Design the adapter that joins a gearmotor to the wheel-bearing housing of a small outdoor robot.

Take the gearbox's face as z = 0. The gearbox is 45 across, with a pilot 28 across and 2.5 high, and four M4 threads, 8 deep, on a 35 circle at 0, 90, 180 and 270 degrees. A coupling hub, 34 across, sits on its shaft from z = 8.5 onward. The housing ends in a tube, 61 outside and 44 inside, with four M4 threads on a 53 circle at 45 degrees to the others. This end of the drive slides through a 62 bore, so nothing may be wider than that.

The torque reaches 19 N m and reverses. The motor, about 1.1 kg, hangs from this part alone. It is dry in there. We need 400 a year.

Shaft alignment comes first, so the plate centres on both neighbours: a 28.04 bore over the gearbox's pilot and a 43.94 pilot, 1.5 high, in the housing's 44 bore. All of it is turned from 6061-T6 bar, then the two bolt circles are drilled.

The flange is 4 thick and 61 across, flush with the housing and clear of the 62 bore. Inside the pilot the plate is 5.5 thick. A low button head of 2.2 brings that to 7.7, still 0.8 short of the coupling hub.

At 19 N m each gearbox screw passes 19 / (4 x 0.0175) = 271 N by friction. At a friction of 0.15 that takes 1.8 kN of clamping force, which a well-tightened M4 gives. The outer screws go in from the motor's side. A 7 mm head on the 53 circle reaches in to radius 23, just clear of the gearbox's 22.5.

The part in build123d (millimetres):

```python
"""Motor plate. From the gearbox's face at z = 0; its pilot enters the housing's bell."""

import math
from build123d import *

CLEAR = {3: 3.4, 4: 4.5, 5: 5.5, 6: 6.6}
BELL_D = 61
BELL_BORE = 44
MOTOR_PLATE_T = 4
MOTOR_PLATE_PILOT = 1.5
MOTOR_PLATE_PCD = 53
GEARBOX_PILOT_D = 28
GEARBOX_PCD = 35


def ring_of(pcd, start=45):
    """Four places on a bolt circle."""
    return [(pcd / 2 * math.cos(math.radians(a)), pcd / 2 * math.sin(math.radians(a))) for a in range(start, start + 360, 90)]


def turned(*corners):
    """A section through the z axis, from (radius, z) corners."""
    with BuildSketch(Plane.XZ) as section:
        Polygon(*corners, align=None)
    return section.sketch


def motor_plate_section():
    """Outside and inside, from the pilot to the gearbox's face."""
    rim, pilot, top = BELL_D / 2, BELL_BORE / 2 - 0.03, MOTOR_PLATE_T + MOTOR_PLATE_PILOT
    bore = GEARBOX_PILOT_D / 2 + 0.02
    return ([(pilot - 0.4, top), (pilot, top - 0.4), (pilot, MOTOR_PLATE_T), (rim - 0.4, MOTOR_PLATE_T), (rim, MOTOR_PLATE_T - 0.4), (rim, 0.4), (rim - 0.4, 0)],
            [(bore + 0.4, top), (bore, top - 0.4), (bore, 0.4), (bore + 0.4, 0)])


outside, inside = motor_plate_section()
with BuildPart() as plate:
    revolve(turned(*outside, *reversed(inside)), Axis.Z)
    with Locations(*ring_of(GEARBOX_PCD, 0), *ring_of(MOTOR_PLATE_PCD)):
        Hole(CLEAR[4] / 2)

result = plate.part
```
